All services enter a robot through the back of its base, on one removable panel; 500 a year, dry hall. The rear box is 132 mm wide and 120 mm high, with an opening 100 mm wide between heights 18 and 108. Measured from the middle of the base's underside as (across, up), the box has M4 threads at (±57, 27) and (±57, 101). The panel carries a power socket with an M32 neck at (6, 84), an air union with an M12 neck at (39, 95) and an M4 earth screw at (−34, 96). Four M3 pillars at (±37, 28) and (±37, 78) hold a circuit board inside. The socket takes the pull of a 20 mm cable, and the earth screw must make contact with bare metal.

Everything here is a hole in a flat plate, so laser cutting does the whole job without tooling, and a change of socket costs only a new cutting file. I use 2 mm DC01 steel: stiff enough for the cable's pull over a 100 mm opening, and thin enough for the necks and their lock nuts.

The plate is 128 by 105 mm with 5 mm corners. It covers the opening all round and stays inside the box's outline. The socket hole is 32.5 mm and the union's 12.5 mm, half a millimetre over their threads. The M4 holes are 4.5 mm and the M3 holes 3.4 mm, which leaves room for small errors of position.

It is zinc plated rather than painted, so the earth screw finds conducting metal without any masking.

The part in OpenSCAD (millimetres):

```openscad
// Connector panel.

$fn = 96;

CLEARANCE_3 = 3.4;  // ISO 273
CLEARANCE_4 = 4.5;
BOX_END = -130;
BOX_HALF = 66;
BOX_TOP = 120;

// Positions on the panel are [y, z].
PANEL_SCREWS = [for (y = [-57, 57], z = [27, 101]) [y, z]];
PANEL_THICKNESS = 2;
ARM_SOCKET = [6, 84];
EARTH_SCREW = [-34, 96];
AIR_INLET = [39, 95];
BOARD_HOLES = [for (x = [-37, 37], y = [-25, 25]) [x, y]];
BIG_GLAND_HOLE = 32.5;
BOARD_PLACE = [0, 53];
BOARD_PILLARS = [for (h = BOARD_HOLES) BOARD_PLACE + h];

PANEL_BOTTOM = 12;
PANEL_RADIUS = 5;

// A rectangle between two corners, its corners rounded.
module oblong(low, high, radius) {
    translate(low + [radius, radius])
        offset(r = radius)
            square(high - low - 2 * [radius, radius]);
}

module holes(places, d) {
    for (p = places)
        translate(p) circle(d = d);
}

translate([BOX_END - PANEL_THICKNESS, 0, 0])
    rotate([90, 0, 90])
        linear_extrude(PANEL_THICKNESS)
            difference() {
                oblong([-(BOX_HALF - 2), PANEL_BOTTOM], [BOX_HALF - 2, BOX_TOP - 3], PANEL_RADIUS);
                holes(PANEL_SCREWS, CLEARANCE_4);
                holes(BOARD_PILLARS, CLEARANCE_3);
                holes([ARM_SOCKET], BIG_GLAND_HOLE);
                holes([AIR_INLET], 12.5);
                holes([EARTH_SCREW], CLEARANCE_4);
            }
```
